Design the soft outside of a prosthetic hand's little fingertip, the surface that touches what the wearer holds.

Take the last joint's axis as datum, z toward the tip, y toward the finger's back. The finger ends at z = 35.5. An aluminium clevis pivots there: two lugs 8.8 mm wide overall, and above them a tang 5 mm wide that ends at z = 20. The rod that curls the tip runs in a 5.2 mm gap between the lugs, which is open to the palm side up to z = 8.5 and must stay free. A stiff core is bonded on the tang from z = 10.5 up; it will follow your outer shape, inset by whatever wall you choose. The neighbouring link ends in round cheeks, 14 mm across the pair and 5.8 mm in radius about the axis. With the finger straight, their palm side flares out below z = -5.1, from y = -5.8 to y = -8.2. The tip curls 91° round them.

It grips with about 6 N and may be pushed with 49 N. It touches skin, food and wet glasses, and must not peel or twist off its core. 200 a year.

Grip on wet glass and contact with skin lead to silicone. A sleeve pushed on could twist, so the silicone is pressed in a mould over the primed core and clevis and bonds to both.

The wall over the core is 2.2 mm. That lets the surface shape itself to an object while the core takes the 49 N push. Between z = 6.3 and 10.5 the silicone closes round the clevis itself, so the bond does not end at the core's edge. Only a slot on the palm side, 5.2 mm wide and up to z = 8.5, stays open in line with the rod's gap.

The skin starts at z = 6.3, which leaves 0.5 mm to the round of the 5.8 mm cheeks as the tip curls. At full curl, though, its front edge comes within 0.1 mm of the cheeks' flare, and a moulding's tolerance can use that up, so that the edge rubs. Before the mould is cut, that edge needs a 0.5 mm chamfer, which the model lacks; it leaves over 0.25 mm. It is 14.4 mm wide there, to match the link, and about 13 mm near the end. The back slopes down toward the palm side and the pad reaches y = -12.7 near the tip, so the finger stays slightly hooked when straight and meets an object with its pad.

The model, in CadQuery:

```python
"""Short fingertip."""

import math
import cadquery as cq

DISTAL = 35.5  # middle joint to tip
TIP_BASE, TIP_WALL = 6.3, 2.2
TIP_ROOT = (TIP_BASE, -7.2, 7.2, -7.3, 6.9, 2.7)
TIP_ROWS = [  # stations count back from the tip
    (-24, -6.9, 6.9, -7, 6.3, 2.6),
    (-19, -6.7, 6.7, -7.7, 5.2, 2.5),
    (-13, -6.6, 6.6, -10.6, 2.4, 2.4),
    (-8, -6.5, 6.5, -12.4, -0.4, 2.3),
    (-4, -5.7, 5.7, -12.7, -3, 2.2),
    (-1.4, -3.9, 3.9, -11.8, -5.3, 2),
    (-0.3, -1.9, 1.9, -10.3, -7.1, 2),
    (0, -0.7, 0.7, -9.4, -8.2, 2),
]


def swung(radius, angle):
    """(y, z) of a point on a finger joint, the angle counted from the finger's line toward the palm."""
    return -radius * math.sin(math.radians(angle)), radius * math.cos(math.radians(angle))


BUSH_FLANGE = 0.5
ROD_HEAD = swung(5.7, 59)
CHANNEL_W = 10
SIDE_PLAY = 0.1
CLEVIS_W = 5.2
LUGS_W = CHANNEL_W - 2 * (BUSH_FLANGE + SIDE_PLAY)
POCKET_R = 1.6
CLEVIS_BACK, CLEVIS_WALL_Y, CLEVIS_TOP, BRIDGE_TOP = 4, 2.6, 8.5, 10.5
TANG_W = 5
TANG_FRONT = -3.3
TANG_BACK = (2.7, -0.3)
TANG_TOP = 20


def section(z, x0, x1, y0, y1, n, mid):
    """The outline across Z at z: x0 to x1 wide at depth mid, y0 to y1 deep. n: 2 an ellipse, 6 nearly square."""
    x, half, edges = (x0 + x1) / 2, (x1 - x0) / 2, []
    for deep in (y1 - mid, y0 - mid):
        turns = [k * math.pi / 400 for k in range(401)]
        rise = [abs(math.sin(t)) ** (2 / n) if 0 < k < 400 else 0 for k, t in enumerate(turns)]
        fine = [
            cq.Vector(x + half * math.copysign(abs(math.cos(t)) ** (2 / n), math.cos(t)), mid + deep * r, z)
            for t, r in zip(turns, rise)
        ]
        run = [0]
        for a, b in zip(fine, fine[1:]):
            run.append(run[-1] + (b - a).Length)
        points, i = [fine[0]], 0
        for k in range(1, 12):
            s = run[-1] * k / 12
            while run[i + 1] <= s:
                i += 1
            points.append(fine[i] + (fine[i + 1] - fine[i]) * ((s - run[i]) / (run[i + 1] - run[i])))
        points.append(fine[-1])
        ways = [cq.Vector(0, math.copysign(run[-1] / 12, way * deep), 0) for way in (1, -1)]
        edges.append(cq.Edge.makeSpline(points, tangents=ways, parameters=list(range(13)), scale=False))
    return cq.Wire.assembleEdges(edges)


def even(rows, count):
    """Rows at even steps, on curves that pass through the given ones and never overshoot them."""
    flat = [(*r, (r[3] + r[4]) / 2) for r in rows]
    steps = [math.hypot(b[0] - a[0], max(abs(v - u) for u, v in zip(a[1:5], b[1:5]))) for a, b in zip(flat, flat[1:])]
    rates = [[(v - u) / h for u, v in zip(a, b)] for a, b, h in zip(flat, flat[1:], steps)]
    slopes = [
        rates[0],
        *([2 * p * q / (p + q) if p * q > 0 else 0 for p, q in zip(a, b)] for a, b in zip(rates, rates[1:])),
        rates[-1],
    ]
    out = []
    for i in range(count):
        s, k = i * sum(steps) / (count - 1), 0
        while k < len(steps) - 1 and s > steps[k]:
            s, k = s - steps[k], k + 1
        t, h = s / steps[k], steps[k]
        out.append([
            (1 + 2 * t) * (1 - t) ** 2 * a + t * (1 - t) ** 2 * h * p + t * t * (3 - 2 * t) * b + t * t * (t - 1) * h * q
            for a, b, p, q in zip(flat[k], flat[k + 1], slopes[k], slopes[k + 1])
        ])
    return out


def inset(rows, wall):
    """The rows of the surface that lies one wall inside; the first stays on its station."""
    out = []
    for k, row in enumerate(rows):
        a, b = rows[max(k - 1, 0)], rows[min(k + 1, len(rows) - 1)]
        flare = [(b[i] - a[i]) / (b[0] - a[0]) * (-1) ** i for i in range(1, 5)]
        shift = wall * math.sin(sum(map(math.atan, flare)) / 4) * bool(k)
        sides = [row[i] + (-1) ** i * (s * shift - wall * math.hypot(1, s)) for i, s in zip(range(1, 5), flare)]
        out.append((row[0] + shift, *sides, *row[5:]))
    return out


def tip_body(wall=None):
    """A smooth solid through the rows, or the room one wall inside it."""
    rows = even([TIP_ROOT, *((DISTAL + r[0], *r[1:]) for r in TIP_ROWS)], 20)
    if wall:
        rows = inset(rows, wall)
    return cq.Workplane(obj=cq.Solid.makeLoft([section(*r) for r in rows]))


def on_arc(center, radius, angle):
    """The point of a circle at that angle."""
    a = math.radians(angle)
    return center[0] + radius * math.cos(a), center[1] + radius * math.sin(a)


def corner(y, z):
    """Selects the edge across the clevis at (y, z)."""
    return cq.selectors.NearestToPointSelector((0, y, z))


def clevis_blank():
    blank = (
        cq.Workplane("YZ", origin=(-LUGS_W / 2, 0, 0))
        .moveTo(*on_arc((0, 0), 4.6, 222))
        .threePointArc(on_arc((0, 0), 4.6, 291), (4.6, 0))
        .lineTo(4.6, TIP_BASE + 0.5)
        .lineTo(TANG_BACK[0], BRIDGE_TOP)
        .lineTo(TANG_BACK[1], TANG_TOP)
        .lineTo(TANG_FRONT, TANG_TOP)
        .lineTo(TANG_FRONT, CLEVIS_TOP)
        .lineTo(-4.6, TIP_BASE)
        .lineTo(*on_arc(ROD_HEAD, 2.7, 120))
        .threePointArc(on_arc(ROD_HEAD, 2.7, 171), on_arc(ROD_HEAD, 2.7, 222))
        .close()
        .extrude(LUGS_W)
        .edges(corner(-4.6, TIP_BASE) + corner(TANG_BACK[0], BRIDGE_TOP) + corner(TANG_FRONT, CLEVIS_TOP))
        .fillet(3.1)
    )
    beside_tang = (
        cq.Workplane("XY", origin=(0, 0, BRIDGE_TOP))
        .pushPoints([(-TANG_W / 2 - 10, 0), (TANG_W / 2 + 10, 0)])
        .rect(20, 40)
        .extrude(30)
    )
    return blank.cut(beside_tang)


def clevis_gap(floor, top):
    """Room for the coupling rod between the lugs."""
    return (
        cq.Workplane("XZ", origin=(0, floor, top - 15))
        .rect(CLEVIS_W, 30)
        .extrude(floor + 12)
        .edges("|Y")
        .fillet(POCKET_R)
    )


above_bridge = cq.Workplane("XY", origin=(0, 0, BRIDGE_TOP)).rect(60, 60).extrude(60)
core = tip_body(TIP_WALL).intersect(above_bridge)

result = (
    tip_body()
    .cut(core)
    .cut(clevis_blank())
    .cut(clevis_gap(CLEVIS_WALL_Y, CLEVIS_TOP).union(clevis_gap(12, CLEVIS_BACK)))
)
```
